Dealers add hoses and cables of their own to a robot's forearm. This part gives them two clamps on its left side.

Datum: the rear fixing boss; X forward along the arm, Y up.
- Forearm: two flat bosses, 32 mm across, with M10 threads, at (0, 0) and (190, 0).
- Clamps: two, for a 48 mm conduit that runs along X, at (30, 119) and (235, 119). Each has a foot of 33 × 32 mm, is 84 mm high over its hinge, and is held by one M10 screw with a nut behind.
- Load: 3 kg of line on each clamp, shaken at 5 g, so 150 N in any direction.
- Low mass, as it rides far out on the arm.
- Coolant spray; 500 a year.

Two clamps stand 119 mm above two bosses, and a single flat sheet joins them. Aluminium 5052-H32, 5 mm thick, keeps it to about 0.8 kg; steel of the same size would weigh 2.3 kg. The alloy also stands coolant without paint.

The worst load is both clamps pulling sideways. The sheet is held only at the two bosses, and as the front clamp overhangs, the front boss takes 150 N × (30 + 235) / 190 = 209 N. Its upper edge lies 103 mm below the clamps. If a strip no wider than the boss bore all of this, it would see 161 MPa, against a yield of about 190 MPa. The sheet to either side helps, so a jolt does not bend it for good. But this is its weak spot: constant shaking at 5 g could crack it here, and that is still to be tested.

The outline is 245 mm wide at the bottom and 380 mm at the top, where the front clamp overhangs the front boss. The top edge stands 10 mm above the clamps' hinges. All four holes are 11 mm, for M10. Everything is cut in one pass of the laser, with no bends.

CAD program (CadQuery, mm):

```python
"""Side plate. X forward, Y up, Z from its outer face toward the forearm; the rear fixing boss is at (-120, -41)."""

import cadquery as cq

ARM_DROP = 41
CLEARANCE = {3: 3.4, 4: 4.5, 5: 5.5, 6: 6.6, 8: 9, 10: 11, 12: 13.5, 16: 17.5, 20: 22, 24: 26}
SIDE_PLATE_T = 5
SIDE_PLATE_AT = 400
SPARE_CLAMPS = [(x - SIDE_PLATE_AT, 78) for x in (310, 515)]
SIDE_PLATE_SCREWS = [(x - SIDE_PLATE_AT, -ARM_DROP) for x in (280, 470)]

result = (
    cq.Workplane("XY")
    .polyline([(-145, -62), (100, -62), (110, 0), (200, 130), (-180, 130)])
    .close()
    .extrude(SIDE_PLATE_T)
    .edges("|Z")
    .edges("<Y or >Y")
    .fillet(4)
    .edges(cq.selectors.NearestToPointSelector((110, 0, SIDE_PLATE_T / 2)))
    .fillet(20)
    .faces(">Z")
    .workplane(origin=(0, 0, 0))
    .pushPoints(SIDE_PLATE_SCREWS + SPARE_CLAMPS)
    .hole(CLEARANCE[10])
)
```
